The right outer wing of an unmanned aircraft has a notch from 221 to 550 mm out from the panel's root, and a roll-control surface must fill it, moving 20° up and 12° down. Its hinge axis lies 2.3 mm above the flat underside; there the wing is 12.5 mm high inboard and 10.4 outboard, with 57 and 47 mm left to the trailing edge, and the fixed upper skin ends 2.5 mm ahead of the axis; from 299 to 361 mm a removable cover takes its place and ends 3.2 mm ahead. A 1.5 mm rod turns in three fixed lugs, 3 mm wide and 1.7 mm in radius, at 250, 385 and 520 mm; at 347 mm a 2.28 mm drive plate reaches 12 mm aft of the axis, 2 to 5.6 mm above it, held in front by a forked link end, 5.2 mm wide and 2.3 mm in radius, on a pin 1.5 mm ahead of the axis and 6.2 mm above it, and brings up to 0.48 N m against about 0.09 N m of air load in a dive; 60 a year, flown in rain.

The surface needs a thin shell with solid places for rod and drive plate, so it is sintered in PA12, hollow, with walls of about 0.85 mm. Holes in both ends let the powder out.

The upper gap must stay shut at both ends of travel. The front of the top is therefore an arc about the hinge, from 30° ahead of vertical to 10° behind. The fixed skin's edge stands 13 to 17° ahead and the cover's 17 to 20°, so over the travel they face the arc, 0.4 to 0.6 mm away, between about 32° ahead and 7° behind. Only near full down does the cover's lower corner pass the arc's front end, by 0.3 mm at most, which hardly widens the gap. The lower nose is round, at 2.3 mm radius.

At the drive plate the arc alone can't keep the upper gap shut. The link end's slot, 6.2 mm wide, cuts through the arc to 1.6 mm behind the axis and leaves a hole in the top, 4.8 mm long at neutral and 6.7 mm at full down, that lets rain in. The link end comes within 0.6 mm of the arc's face, so no wall fits above it. The cover's designer is therefore asked for a strip of 0.1 mm polyester film, 12 mm wide and 20 mm long, over this slot. Its front half is taped to the cover's top; the rest reaches 10 mm back from the cover's edge, curved down beforehand to a radius of 30 mm so that it lies on the surface. It laps the hole by 2.9 mm on each side and, at full down, by 10 - 6.7 = 3.3 mm behind; at full up it bends and rides on the surface. The model still lacks this strip, which must be on the cover before the aircraft flies.

The rod must turn with the surface but not stick in the lugs. It slides dry into a 1.8 mm bore and is then potted through 1.6 mm holes, one at the drive plate and one 10 mm beyond each lug. Between lug and hole the bore widens to 2.8 mm, which traps the epoxy before it reaches the lug.

The drive plate is glued into a close slot in solid material, 10.5 mm deep, to take the full 0.48 N m.

The model, in CadQuery:

```python
"""Right aileron, where it lies in its wing panel: x is 0 at the panel's root and negative outward, y runs aft from the root's leading edge, z up from the flat underside.

It is built as the left one and mirrored."""

import math
import cadquery as cq

BOND = 0.1  # glue line
SLIP = 0.3  # play of a rod, tube or disc in a sintered or laser-cut hole
SHELL = 0.8  # least wall of the sintered pieces
ROOT_CHORD = 257
MID_SPAN = 633
MID_CHORD = 177
MID_LEAD = -3
AIRFOIL = [(4, 1.0), (8, 0.26), (18, 0.06), (30, 0.022), (24, 0.014), (21, 0.014), (30, 0.022), (15, 0.085), (10, 0.2), (7, 0.4), (5, 0.7),
           (4, 1.0), (4, 1.35), (3, 1.9), (3, 2.3), (3, 3.0), (3, 4.0)]
SKIN = 0.3
TRAILING_EDGE = 2 * SKIN + BOND
HINGE_AT = 0.75
HINGE_Z = 2.3
WIPER = (-30, 10)
AILERON_FROM = 222
AILERON_TO = 549
BRACKETS, LUG_W, LUG_R, HINGE_PIN = (250, 385, 520), 3, 1.7, 1.5
KNUCKLE, GLUE_AT, GLUE_HOLE, GLUE_TRAP = 14, 10, 1.6, (2.8, 6)
LINK_AT = 347
HORN_T = 2.28
HORN_FOOT = (12, 2, 5.6)
CLEVIS_W = 5.2
WALL = 1.2
X = cq.Vector(1, 0, 0)
Y = cq.Vector(0, 1, 0)


def sin(degrees):
    return math.sin(math.radians(degrees))


def cos(degrees):
    return math.cos(math.radians(degrees))


def tan(degrees):
    return math.tan(math.radians(degrees))


def block(place, x0, x1, y0, y1, z0, z1):
    return place.transformed(offset=(x0, y0, z0)).box(x1 - x0, y1 - y0, z1 - z0, centered=False)


def rod(place, d, start, way, length):
    return place.transformed(offset=start).cylinder(length, d / 2, direct=way, centered=(True, True, False))


def on_arc(y, z, radius, heading):
    return y - radius * sin(heading), z - radius * cos(heading)


def airfoil(lead, chord):
    """The section's arcs as (centre y, centre z, radius, heading, degrees turned)."""
    arcs, y, z, heading = [], 0.0, 0.0, 0
    for turn, radius in AIRFOIL:
        arcs.append((*on_arc(y, z, -radius, heading), radius, heading, turn))
        heading += turn
        y, z = on_arc(*arcs[-1][:3], heading)
    nose = next(a[0] - a[2] for a in arcs if a[3] <= 90 < a[3] + a[4])
    size = (chord + TRAILING_EDGE / tan(heading)) / (y + z / tan(heading) - nose)
    return [(lead + (a - nose) * size, b * size, r * size, h, turn) for a, b, r, h, turn in arcs]


def mid_row(u):
    """Leading edge and chord of the wing panel, u out from its root."""
    return MID_LEAD * u / MID_SPAN, ROOT_CHORD + (MID_CHORD - ROOT_CHORD) * u / MID_SPAN


def chord_at(u, share):
    lead, chord = mid_row(u)
    return lead + share * chord


def top_at(u, y, inset=0.0):
    """Height of the upper face, or of what lies inset under it."""
    arcs = [a for a in airfoil(*mid_row(u)) if a[3] >= 105]
    a, b, r, *_ = next((a for a in arcs if y <= on_arc(a[0], a[1], a[2] - inset, a[3] + a[4])[0]), arcs[-1])
    return b + math.sqrt((r - inset) ** 2 - (y - a) ** 2)


HINGE_SWEEP = math.degrees(math.atan2(chord_at(0, HINGE_AT) - chord_at(MID_SPAN, HINGE_AT), MID_SPAN))


def hinge(u):
    """On the aileron's axis, u out from the panel's root: x along the axis, y aft."""
    return cq.Workplane(cq.Plane(origin=(u, chord_at(u, HINGE_AT), HINGE_Z),
                                 xDir=(cos(HINGE_SWEEP), -sin(HINGE_SWEEP), 0), normal=(0, 0, 1)))


def aileron_section(u, inset=0.0):
    """A round nose below, and above it a wiper about the hinge that keeps the upper gap shut."""
    def about(radius, angle):
        return y + radius * sin(angle), HINGE_Z + radius * cos(angle)

    y, aft = chord_at(u, HINGE_AT), chord_at(u, 1) - 11 * inset
    wiper, nose = (top_at(u, y) - HINGE_Z) * cos(WIPER[1]) - inset, HINGE_Z - inset
    start = WIPER[0] + 7 * inset
    edge = (aft, top_at(u, aft, inset) if inset else TRAILING_EDGE)
    return (cq.Workplane("YZ", origin=(u, 0, 0))
            .moveTo(*about(wiper, start))
            .threePointArc(about(wiper, 0), about(wiper, WIPER[1]))
            .threePointArc(((y + aft) / 2, top_at(u, (y + aft) / 2, inset)), edge)
            .lineTo(aft, inset)
            .lineTo(*about(nose, 180))
            .threePointArc(about(nose, 225), about(nose, 260))
            .close()
            .val())


def aileron_body(u0, u1, inset=0.0):
    return cq.Workplane(obj=cq.Solid.makeLoft([aileron_section(u, inset) for u in (u0, u1)], True))


def make_left_aileron():
    horn, (foot, low, high) = hinge(LINK_AT), HORN_FOOT

    hollow = aileron_body(AILERON_FROM + WALL, AILERON_TO - WALL, SHELL + BOND / 2)
    for u in BRACKETS:
        hollow = hollow.cut(block(hinge(u), -4.5, KNUCKLE, -10, 4, -5, 15))
    hollow = hollow.cut(block(horn, -4.7, 4.7, -10, foot + 1.5, -5, 15))

    aileron = aileron_body(AILERON_FROM, AILERON_TO).cut(hollow)
    for u in BRACKETS:
        aileron = aileron.cut(block(hinge(u), -LUG_W / 2 - 0.3, LUG_W / 2 + 0.3, -10, LUG_R + 0.5, -5, 4.5))
    aileron = aileron.cut(rod(hinge(AILERON_FROM), HINGE_PIN + SLIP, (-2, 0, 0), X, MID_SPAN))
    for u in BRACKETS:
        aileron = aileron.cut(rod(hinge(u), GLUE_TRAP[0], (0, 0, 0), X, GLUE_TRAP[1]))
        aileron = aileron.cut(rod(hinge(u), GLUE_HOLE, (GLUE_AT, 0, 0), -Y, 5))
    aileron = (
        aileron
        .cut(rod(horn, GLUE_HOLE, (0, 0, 0), -Y, 5))
        .cut(block(horn, -CLEVIS_W / 2 - 0.5, CLEVIS_W / 2 + 0.5, -10, 1.6, low - BOND, 15))  # open above: needs a film strip on the servo's cover
        .cut(block(horn, -HORN_T / 2 - BOND, HORN_T / 2 + BOND, 0, foot + BOND, low - BOND, high + BOND))
    )
    for u in (AILERON_FROM, AILERON_TO):
        aileron = aileron.cut(rod(hinge(u), 4, (-3, 7, 1.8), X, 6))  # powder holes
    return aileron


result = make_left_aileron().mirror("YZ")
```
